- Encloses a microplate reader's moving stage in a dark chamber at up to 50 °C, and holds the upper read head over the lower. 600 a year.
- Datum: aluminium deck's top, on the reading axis; x right, y back, mm.
- Stage sweeps x -231 to 141, y -88 to 144, z to 54. Outer limits: x -249 to 146, y -106 to 166.
- Deck pins, 3 mm: x -192 and 98, y 156.5.
- Upper head: seat at z 69; snout x -11 to 21, y ±7; 3 mm pins at (-22, 4) and (25.5, -9). Pin play may shift it 0.13 mm.
- Right wall, inner face x 142: the carrier passes at y -48 to 53, z 32 to 54. Its trigger pin, reaching down to z 27, must strike the wall.
- Roof also carries a cuvette holder at (82.75, -47), pressed with 5 N, two fibre selectors and a heater, whose lead leaves through a sealing grommet in a 12 mm hole at (-27, 98).
- Sponge strip can close gaps.

This cover has to keep light out and also locate a read head. I fold it from one 2 mm sheet of 5052 aluminium, laser cut and black anodised. Aluminium grows with the deck over the 290 mm between the deck pins.

Six bends make the roof, four walls and two feet. The feet run along front and back, clear of the stage. The end walls hang free, 2 mm above the deck and 0.4 mm from their neighbours; sponge strip closes those gaps. Where the bends meet, each corner of the roof has a notch 4 mm square; 3 mm square strip, run up inside the corner as far as the roof, covers that too.

The inside is 378 x 235.5 mm, which leaves the stage 1 mm at its tightest, on the right. The corner strips there reach in to x 139, yet the stage misses them: that far right the cross slide ends at y 141.3, short of the back strip at 143, and the carrier goes only in line with the drawer's mouth. The drawer's mouth is 116 x 30 mm. Its lower edge is at z 30.5: 1.5 mm under the carrier, yet 3.5 mm above the trigger pin's tip, so the wall catches the pin.

Bending errors would move the upper head, so all four pin holes are drilled in one jig after bending. At 3.1 mm they allow 0.05 mm in each of two joints; with the hood's slight turn on its deck pins, 156.5 mm behind the reading axis, the head can shift about 0.12 mm. The foot screws have 4 mm holes, so the pins do the locating.

CAD program (build123d, mm):

```python
"""Hood, in the whole reader's coordinates: the brief's datum lies at (-13, -78, 64)."""

from collections import namedtuple
from build123d import *

ADD = Mode.ADD
CUT = Mode.SUBTRACT
UP = (0, 0, 1)
DOWN = (0, 0, -1)
RIGHT = (1, 0, 0)
AFT = (0, 1, 0)
ON_BASE = (Align.CENTER, Align.CENTER, Align.MIN)
PITCH = {3: 0.5, 4: 0.7, 5: 0.8, 9: 1}
CLEAR = 3.4
Bore = namedtuple("Bore", "at along d depth kind")  # kind: drill, ream, tap (all through); flat, seat (bored), blind (tapped); thread (in a bore)


def grid(x, y, dx, dy): return sorted({(x + i * dx / 2, y + j * dy / 2) for i in (-1, 1) for j in (-1, 1)})


def row(middle, pitch, count): return [middle + pitch * (i - (count - 1) / 2) for i in range(count)]


def level(points, z): return [(x, y, z) for x, y in points]


def moved(place, points): return [tuple((place * Pos(p)).position)[:len(p)] for p in points]


def bores(points, along, d, depth, kind="drill"): return [Bore(p, along, d, depth, kind) for p in points]


def facing(point, way): return Location(Plane(point, z_dir=way))


def grown(box, by): return box[0] - by, box[1] + by, box[2] - by, box[3] + by


LID_LEFT = 24
LID_RIGHT = 115.5
LID_MID = (LID_LEFT + LID_RIGHT) / 2
CUVETTE_AT = (LID_MID, -125)
PORT_Y = -75.5
DECK_Z = 58
DECK_T = 6
DECK_TOP = DECK_Z + DECK_T
FOCUS = (-13, -78, 111)
SNOUT = (-11, 21, -7, 7)
HEAD_SCREWS = [(-22, -9), (25.5, 4)]
HEAD_DOWELS = [(-22, 4), (25.5, -9)]
DOWEL_HOLE = 3.1
TOP_HEAD = Pos(FOCUS)
HOOD = (-251, 131, -169.5, 70)
HOOD_T = 2
HOOD_TOP = 133
HOOD_FLANGE = 13.5
HOOD_GAP = 0.4
HOOD_RELIEF = 1.5
FOOT_GAP = 2
HOOD_MOUTH = (116, 30)
HOOD_MOUTH_Z = 109.5
ROOF_WINDOW = grown(SNOUT, 0.6)
HOOD_SCREWS = [(x, y) for x in row(-60, 165, 3) for y in (HOOD[2] - 8.5, HOOD[3] + 8.5)]
HOOD_DOWELS = grid(-60, HOOD[3] + 8.5, 290, 0)
HEATER_HOLES = grid(0, 0, 180, 154)
SPACER_H = 3
ROOF_HEATER = Pos(*FOCUS[:2], HOOD_TOP - HOOD_T - SPACER_H) * Rot(180, 0, 0)
HOLDER_SCREWS = grid(0, 0, 28, 28)
CUVETTE_HOLDER = Pos(*CUVETTE_AT, HOOD_TOP + SPACER_H)
SELECTORS_AT = [(85, 30), (-105, 30)]
UNIT_HOLES = grid(0, 0, 40, 0)
HOOD_CABLE = (-40, 20)
HOOD_GROMMET = 12
UNDER_SELECTORS, UNDER_HOLDER = [p for at in SELECTORS_AT for p in moved(Pos(at), UNIT_HOLES)], moved(CUVETTE_HOLDER, HOLDER_SCREWS)
HOOD_CUTS = [(p, CLEAR) for p in UNDER_SELECTORS + UNDER_HOLDER + moved(ROOF_HEATER, HEATER_HOLES)] + [(HOOD_CABLE, HOOD_GROMMET)]
HOOD_HOLES = [hole for at, z, d in (  # drilled in one jig after bending: they put the top head over the bottom one
    (HOOD_DOWELS, DECK_TOP, DOWEL_HOLE), (moved(TOP_HEAD, HEAD_DOWELS), HOOD_TOP - HOOD_T, DOWEL_HOLE), (moved(TOP_HEAD, HEAD_SCREWS), HOOD_TOP - HOOD_T, CLEAR))
    for hole in bores(level(at, z), UP, d, HOOD_T)]


def block(x0, x1, y0, y1, z0, z1, mode=ADD, r=0, taper=0, plane=Plane.XY):
    """A rectangle drawn at z0 and extruded to z1."""
    with BuildSketch(plane.offset(z0)) as plan:
        with Locations(((x0 + x1) / 2, (y0 + y1) / 2)):
            RectangleRounded(x1 - x0, y1 - y0, r) if r else Rectangle(x1 - x0, y1 - y0)
    extrude(plan.sketch, z1 - z0, taper=taper, mode=mode)


def pad(size, z0, z1, mode=ADD, at=(0, 0), **shape):
    block(at[0] - size[0] / 2, at[0] + size[0] / 2, at[1] - size[1] / 2, at[1] + size[1] / 2, z0, z1, mode, **shape)


def drill(holes):
    for d, depth, kind in dict.fromkeys(h[2:] for h in holes):
        with Locations(*[facing(h.at, h.along) for h in holes if h[2:] == (d, depth, kind)]):
            Cylinder(d / 2, depth, align=ON_BASE, mode=CUT)
            if kind == "blind":
                Cylinder((d - PITCH[d]) / 2, depth + 2.5, align=ON_BASE, mode=CUT)


def strip(path, t, r):
    """The section of a bent sheet of thickness t and inner radius r about its middle line."""
    with BuildSketch() as section:
        with BuildLine():
            FilletPolyline(*path, radius=r + t / 2)
        trace(line_width=t)
    return section.sketch


x0, x1, y0, y1 = grown(HOOD, -HOOD_T / 2)
top, foot, bend, corner = HOOD_TOP - HOOD_T / 2, DECK_TOP + HOOD_T / 2, 2 * HOOD_T, HOOD_TOP - 2 * HOOD_T - HOOD_RELIEF
hat = [(HOOD[2] - HOOD_FLANGE, foot), (y0, foot), (y0, top), (y1, top), (y1, foot), (HOOD[3] + HOOD_FLANGE, foot)]
ends = [(x0, DECK_TOP + FOOT_GAP), (x0, top), (x1, top), (x1, DECK_TOP + FOOT_GAP)]
with BuildPart() as hood:
    extrude(Plane.YZ.offset(HOOD[0]) * strip(hat, HOOD_T, HOOD_T), HOOD[1] - HOOD[0], dir=RIGHT)
    for x in (HOOD[0], HOOD[1] - bend):
        block(x, x + bend, HOOD[2], HOOD[3], corner, HOOD_TOP, CUT)
    extrude(Plane.XZ.offset(-HOOD[2] - bend) * strip(ends, HOOD_T, HOOD_T), HOOD[3] - HOOD[2] - 2 * bend, dir=AFT)
    for x in (x0, x1):
        block(x - HOOD_T / 2, x + HOOD_T / 2, HOOD[2] + HOOD_T + HOOD_GAP, HOOD[3] - HOOD_T - HOOD_GAP, DECK_TOP + FOOT_GAP, corner)
    pad(HOOD_MOUTH, HOOD[1] - HOOD_T, HOOD[1], CUT, at=(PORT_Y, HOOD_MOUTH_Z), r=2, plane=Plane.YZ)
    block(*ROOF_WINDOW, HOOD_TOP - HOOD_T, HOOD_TOP, CUT, r=2, plane=Plane((*FOCUS[:2], 0)))
    drill([Bore((*p, HOOD_TOP), DOWN, d, HOOD_T, "drill") for p, d in HOOD_CUTS] + bores(level(HOOD_SCREWS, DECK_TOP), UP, CLEAR + 0.6, HOOD_T) + HOOD_HOLES)

result = hood.part
```
